We need a bracket to hold a servo on a plate, its shaft parallel to the plate and 52.75 mm above it. Six a year.

Heights are from the plate; distances run along the shaft from the crank's middle plane. The case is 26 mm wide, at heights 12.25 to 66.25 and distances 18.5 to 66. Its lugs are 3 mm thick, with rear faces at 32. Four 2.9 × 13 tapping screws pass through them at heights 8.25 and 70.25, 7 mm either side of the shaft's line.

The lead's grommet projects 3 mm from the upper end, 4 mm wide and 6 long, centred at 58.5. The case must slide in sideways.

In the plate, under the shaft, two M5 screws project 5 mm at 40 and 60. A locating hole at 50 is 5 mm wide and 2.5 deep. A strand of leads 8.4 mm thick must be tied to one side. Stall torque is up to 12 N m, on a crank 48 mm long.

The servo needs support at both ends and the bottom, so the bracket is a U, open at the sides. Six such deep shapes are printed in ABS.

The foot is 12 mm thick, to take heat-set M5 inserts in drilled holes 6.4 mm wide and 7 deep. At stall, 12 N m on the 48 mm crank is a force of 250 N, which also acts on the shaft, 52.75 mm up, and can add 13.2 N m. The sum, 25.2 N m over half the 26 mm width, pulls with 1940 N, or 970 N on each insert. Round an insert 6.4 mm wide and 5.8 long that is 8.3 MPa of shear, about half of what printed ABS bears. A 4.7 mm peg between them sets the position.

The upper arm is 8 mm thick, for 2.3 mm pilot holes that the lug screws cut into. The back wall is 4 mm. Each end of the case has 0.25 mm of play.

Near the back, the arm is relieved by 4 mm so that the grommet slides past, and a 6 mm notch, open to one side, lets the lead out. On that side two small saddles, one on the foot and one on the arm, take cable ties.

The model, in build123d:

```python
"""Large bracket. The origin is on the shaft's line, in the crank's middle plane; x points away from the plate, which lies at x = -52.75, and z runs along the shaft to the back wall."""

from types import SimpleNamespace as Sizes
from build123d import *

LARGE = Sizes(
    name="Large", stall=5.5, speed=300, amps=6.0, grams=105, fuse=7, wire_d=1.5, coupling="Power",
    # servo
    case_l=54, case_w=26, shaft_in=13.5, case_top=18.5, case_bottom=66, gear_boss_d=22, gear_boss_z=16.5,
    lug_z=32, lug_t=3, lug_l=70, lug_pitch=62, lug_rows=(-7, 7), lug_screw=(2.9, 13), spline_d=8, spline_z=11.5,
    # horn
    horn_d=25, horn_t=3.5, horn_hub_d=13, pilot_d=10, pilot_h=1.5, centre_screw=(3, 8), horn_circle=17, horn_holes=4, crank_screw=(3, 20),
    # bracket
    bracket_w=26, foot=12, wall=4, pad=8, relief=4, relief_l=15, feet=(40, 60), foot_screw=5, insert=(6.4, 5.8), peg_hole=5,
    # crank and coupler
    hub_r=13, hub_w=20, knee_r=13, fork_w=26, fork_gap=14, eye_r=11, coupler_t=8, coupler_w=16,
    # knee
    pin=(4, 26), sleeve_d=9, flange_d=11, bush_d=7, button_d=18, button_h=4, press=0.08, punch_d=2, fork_lead=1, bore_lead=0.5,
    # ball joint
    ball_d=12, neck_d=3.5, collar_d=6.5, stud_l=14, thread_d=4, thread_l=10, key=3, key_hole=3.7,
    seat_l=38, seat_w=26, seat_h=12.5, ball_z=8, mouth_shift=3, seat_pitch=28, seat_screw=(4, 16), cup_h=4.5, spigot_d=7, notch_w=8, notch_z=6)
SERVO_PLAY = 0.25  # at each end of the case, in its bracket
PEG_H = 2
PEG_PLAY = 0.3
INSERT_ROOM = 1.2
SADDLE_L, SADDLE_H, SADDLE_W, SADDLE_TUNNEL = 6, 3, 2.5, (3, 1.4)  # for a cable tie
GROMMET = (4, 6)
MIN = (Align.CENTER, Align.CENTER, Align.MIN)


def shaft_height(s):
    """From the plate to the servo's shaft."""
    return s.foot + SERVO_PLAY + s.case_l - s.shaft_in


def bracket_height(s):
    return s.foot + s.case_l + 2 * SERVO_PLAY + s.pad


def lug_holes(s):
    middle = s.shaft_in - s.case_l / 2
    return [(middle + side * s.lug_pitch / 2, y) for side in (-1, 1) for y in s.lug_rows]


def lead_z(s):
    """Where the lead leaves the case."""
    return s.case_bottom - s.relief_l / 2


def saddles(s):
    """On the side where the notch opens, (x, z, turn): one on the foot, where the strand runs along the plate, and one on the arm, where it has turned away from the plate."""
    return {"foot": (s.foot - SADDLE_L / 2 - shaft_height(s), s.lug_z + SADDLE_L / 2, 0),
            "arm": (s.shaft_in + SERVO_PLAY + s.pad / 2, s.case_bottom - s.relief_l - s.relief, 90)}


def drilled_hole(d, depth):
    """What a drill takes away, from z = 0 down."""
    with BuildPart() as hole:
        with BuildSketch(Plane.XZ):
            Polygon((0, 0), (0, -depth - 0.3 * d), (d / 2, -depth), (d / 2, 0), align=None)
        revolve(axis=Axis.Z)
    return hole.part


def insert_depth(s):
    return s.insert[1] + INSERT_ROOM


s = LARGE

sole, back = -shaft_height(s), s.case_bottom + SERVO_PLAY + s.wall
top, near, far = sole + bracket_height(s), sole + s.foot, s.shaft_in + SERVO_PLAY
floor, step = back - s.wall, s.case_bottom - s.relief_l
with BuildPart() as part:
    with BuildSketch(Plane.XZ) as outline:
        Polygon((sole, s.lug_z), (near, s.lug_z), (near, floor), (far + s.relief, floor), (far + s.relief, step + 1.5),
                (far, step), (far, s.lug_z), (top, s.lug_z), (top, back), (sole, back), align=None)
        fillet(outline.vertices().group_by(Axis.X)[-1].sort_by(Axis.Y)[-1], s.wall)
    extrude(amount=s.bracket_w / 2, both=True)
    with BuildSketch(Plane.YZ.offset(far)), Locations((GROMMET[0] / 2 - s.bracket_w / 2, lead_z(s))):  # notch
        RectangleRounded(s.bracket_w, GROMMET[1], 1)
    extrude(amount=s.pad, mode=Mode.SUBTRACT)
    with Locations(*[Pos(x, -s.bracket_w / 2, z) * Rot(90, 0, turn) for x, z, turn in saddles(s).values()]):
        Box(SADDLE_W, SADDLE_L, SADDLE_H, align=MIN)
        Box(SADDLE_W, *SADDLE_TUNNEL, align=MIN, mode=Mode.SUBTRACT)
    with Locations(*[Pos(x, y, s.lug_z) * Rot(180, 0, 0) for x, y in lug_holes(s)]):
        Hole(round(0.8 * s.lug_screw[0], 1) / 2, s.lug_screw[1] - s.lug_t + 1)
    with Locations(*[Pos(sole, 0, z) * Rot(0, -90, 0) for z in s.feet]):  # for heat-set inserts
        add(drilled_hole(s.insert[0], insert_depth(s)), mode=Mode.SUBTRACT)
    with BuildSketch(Plane((sole, 0, sum(s.feet) / 2), z_dir=(-1, 0, 0))):  # peg
        Circle((s.peg_hole - PEG_PLAY) / 2)
    extrude(amount=PEG_H)
    chamfer(part.edges().group_by(Axis.X)[0], 0.4)

result = part.part
```
